Two of these carry a cutting blade above an air cylinder and guide it.

- Datum: the rod's lower end, z up. There it stands on a copper washer on the piston.
- The upper end bottoms in a 7.97 mm seat of the blade carrier at z = 68.5; the seat is 2.5 mm deep.
- One M4 screw passes from the piston through the rod into the carrier and clamps with 4.5 kN.
- With the blade closed, a fixed bronze bush of 8 H7 surrounds the rod from z = 11 to 41, and an 8 × 2 O-ring lies just below it. The rod strokes 20 mm downward from there.
- The rod is pushed through seal and bush at assembly.
- Load in a central cut: 980 N of compression and a bending moment of 6.2 N·m.
- Plastic dust; the upper end gets hot.
- 800 a year.

Screw and cut load the same small section. It is smallest at the end face, where 7.3 mm outside and 4.5 mm inside leave 26 mm² and 33 mm³. Clamping and cutting force give 5480 / 26 = 211 MPa, and bending adds 6200 / 33 = 188 MPa. About 400 MPa in all calls for alloy steel, so I take 42CrMo4.

The rod is turned, drilled from both ends, ground to 7.93 mm and hard chromed to 7.95 mm. The chrome resists dust and gives the O-ring a smooth surface. Play is 0.05 mm in the bush and 0.02 mm in the carrier's seat.

Both ends are alike, so the rod can't be fitted the wrong way round. Each has a slender taper, 0.3 mm in radius over 1 mm, which opens the O-ring without cutting it and still leaves a broad end face for the clamp force. There are no flats for a spanner, because the seal would have to cross them.

The part in FreeCAD (millimetres):

```python
"""Rod. Alike at both ends. One screw runs through piston and rod into the carrier; copper washers seal it on both sides of the piston"""

import FreeCAD as App
import Part
from FreeCAD import Vector

M4_CLEAR = 4.5
STROKE = 20
ROOM_OPEN = 0.5  # the pistons stay this far from their floors
SEAM_Z = 46.5
SPIGOT_H = 2
DIVIDER_H = 6
UPPER_PISTON_H = 16
ROD_SEAT_H = 2.5
ROD_D = 7.93
ROD_LEAD, ROD_LEAD_RISE = 1, 0.3  # seal lead-in at each end
ROD_PILOT_DEPTH = 2.5
EDGE_Z = 189.5
BLADE_H = 25
INSULATOR_T, CARRIER_T = 4, 5
WASHER_T = 1
DIVIDER_Z = SEAM_Z + SPIGOT_H
UPPER_PISTON_Z = DIVIDER_Z + DIVIDER_H + ROOM_OPEN + STROKE
BLADE_Z = EDGE_Z - BLADE_H
CARRIER_Z = BLADE_Z - INSULATOR_T - CARRIER_T
ROD_Z = UPPER_PISTON_Z + UPPER_PISTON_H - ROD_SEAT_H + WASHER_T
ROD_L = CARRIER_Z + ROD_PILOT_DEPTH - ROD_Z


def half_section(points):
    """A section in (radius, height), to be revolved about Z."""
    return Part.Face(Part.makePolygon([Vector(r, 0, z) for r, z in points + points[:1]]))


rod = half_section([(M4_CLEAR / 2, 0), (ROD_D / 2 - ROD_LEAD_RISE, 0), (ROD_D / 2, ROD_LEAD),
                    (ROD_D / 2, ROD_L - ROD_LEAD), (ROD_D / 2 - ROD_LEAD_RISE, ROD_L), (M4_CLEAR / 2, ROD_L)]
                   ).revolve(Vector(0, 0, 0), Vector(0, 0, 1), 360)

result = rod
Part.show(result)
```
